- Closes the foot of a model grab's tower and ties the lower ends of ten ears that hold the tines. Scrap in the closed grab pushes against it.
- Datum: tower axis, with heights from the tine pivots.
- A core tube, 25 mm outside and 23 mm inside, ends at −4.5. Water and sand get into it and must run out.
- The ears reach in to the tube. Their lower edges are also at −4.5 as far as 20.16 mm from the axis, measured along the tine's centre plane, and step down to −5.8 there. They are 1.5 mm thick and stand in pairs every 72°, inner faces 4.9 mm either side of each tine's centre plane. Tabs from radius 14.5 to 18 carry on downward.
- Between the ears, the tine heads sweep in to radius 22.2 at this height.
- Up to 270 N at each tine pivot, at radius 24.4.
- 300 a year, all welded in.

This plate joins the ears below the pivots, so that each ear is held at both ends and can't splay. Stainless 304, 1.5 mm thick and laser-cut, matches the ears that it is welded to.

The disc is 41 mm across. That leaves 1.7 mm to the tine heads, so it needs no notches. The steps in the ears are only 0.25 mm from its rim, so it can't be made larger. Ten slots, 3.75 by 1.75 mm, take the ear tabs with 0.25 mm of play and hold the ears at their spacing during welding.

The middle has a 20 mm hole. It lets water and sand out of the core and still leaves a 1.5 mm ledge inside the tube's bore, so the tube stands on the plate with its whole wall. The ears break up the seam outside the tube: weld the five 10 mm runs inside the pairs, as the gaps between pairs are only about 3 mm wide at the tube.

The model, in FreeCAD:

```python
"""Bottom plate. Its underside lies on z = 0, 6 mm below the tine pivots; z is the tower axis, and one tine is on +x."""

import FreeCAD as App
import Part
from FreeCAD import Vector

TINES = 5
SIDE_PLAY = 0.2  # between a tine's head and the ear on each side of it
TAB_PLAY = 0.25  # of a tab in its slot
SIDE_T = 1
RIB_GAP = 7.4
RIB_HALF = RIB_GAP / 2 + SIDE_T
PLATE_T = 1.5
BOTTOM_R = 20.5
DRAIN_D = 20
LOWER_EAR_Y = RIB_HALF + SIDE_PLAY
LOWER_TAB = (14.5, 18)


def ear_slots(tab, y):
    length = tab[1] - tab[0] + TAB_PLAY
    width = PLATE_T + TAB_PLAY
    slots = []
    for i in range(TINES):
        for side in (-1, 1):
            corner = Vector(
                sum(tab) / 2 - length / 2,
                side * (y + PLATE_T / 2) - width / 2,
                -1,
            )
            slot = Part.makeBox(length, width, PLATE_T + 2, corner)
            slot.rotate(Vector(0, 0, 0), Vector(0, 0, 1), i * 360 / TINES)
            slots.append(slot)
    return slots


plate = Part.makeCylinder(BOTTOM_R, PLATE_T)
drain = Part.makeCylinder(DRAIN_D / 2, PLATE_T + 2, Vector(0, 0, -1))
plate = plate.cut([drain] + ear_slots(LOWER_TAB, LOWER_EAR_Y))

result = plate
Part.show(result)
```
